Two battery packs must stay put on the floor of a small off-road load carrier. Design what locates them.

Datum: the middle of the flat steel hull floor, x across, y along. Each pack is 195 mm in x, 295 mm in y and 150 mm high, and weighs 16 kg. They stand side by side with a 16 mm gap, centred on the datum. Two steel posts, 12 mm in diameter, rise in that gap at y = -50 and +50; they hold the packs down and need a footing on your part.

Rails at x = -208 and +208 already limit the packs across. The gearmotors slide to tension their chains and can come as near as y = -156 and +156, so keep inside those. Allow for a 3 g jolt along the hull, or 470 N from each pack. The hull is closed and may see some damp. We build 200 a year.

The rails stop the packs across the hull, so the tray only has to stop them lengthwise. It is one 2 mm S235 sheet, 400 mm wide, with two walls bent up 300 mm apart inside. That leaves 2.5 mm of play at each end of a 295 mm pack, and the outer faces at y = -152 and +152 stay clear of the motors.

The walls stand 28 mm above the tray's floor. Even if a pack pushed with 470 N at the very top, the wall would see 13 N m over 195 mm, about 100 MPa.

Two windows of 170 x 270 mm lie under the packs. They take out 1.4 kg and give inner edges for stitch welds to the hull floor. Each pack still rests on a border all round. The 41 mm strip between the windows carries the posts. Laser cutting and two bends need no tooling.

The part in FreeCAD (millimetres):

```python
"""Battery tray."""

import FreeCAD as App
import Part
from FreeCAD import Vector

HULL_T = 2
PACK = (195, 295, 150)
PACK_GAP = 16
TRAY, TRAY_WALL, TRAY_WINDOW = (400, 300), 30, (170, 270)
PACK_X = (PACK[0] + PACK_GAP) / 2


def trough_block(half_width, bottom, radius):
    """A block as long as the tray, with its two long bottom edges rounded."""
    block = Part.makeBox(TRAY[0], 2 * half_width, TRAY_WALL, Vector(-TRAY[0] / 2, -half_width, bottom))
    bends = [e for e in block.Edges
             if abs(e.CenterOfMass.x) < 1e-6 and abs(e.CenterOfMass.z - bottom) < 1e-6]
    return block.makeFillet(radius, bends)


half = TRAY[1] / 2
# bent sheet with the inside radius HULL_T
tray = trough_block(half + HULL_T, 0, 2 * HULL_T).cut(trough_block(half, HULL_T, HULL_T))

# stitch-welded to the floor along these
window = Part.makeBox(TRAY_WINDOW[0], TRAY_WINDOW[1], HULL_T, Vector(-TRAY_WINDOW[0] / 2, -TRAY_WINDOW[1] / 2, 0))
corners = [e for e in window.Edges if abs(e.CenterOfMass.z - HULL_T / 2) < 1e-6]
window = window.makeFillet(25, corners)
for x in (-PACK_X, PACK_X):
    tray = tray.cut(window.translated(Vector(x, 0, 0)))

result = tray.removeSplitter()
Part.show(result)
```
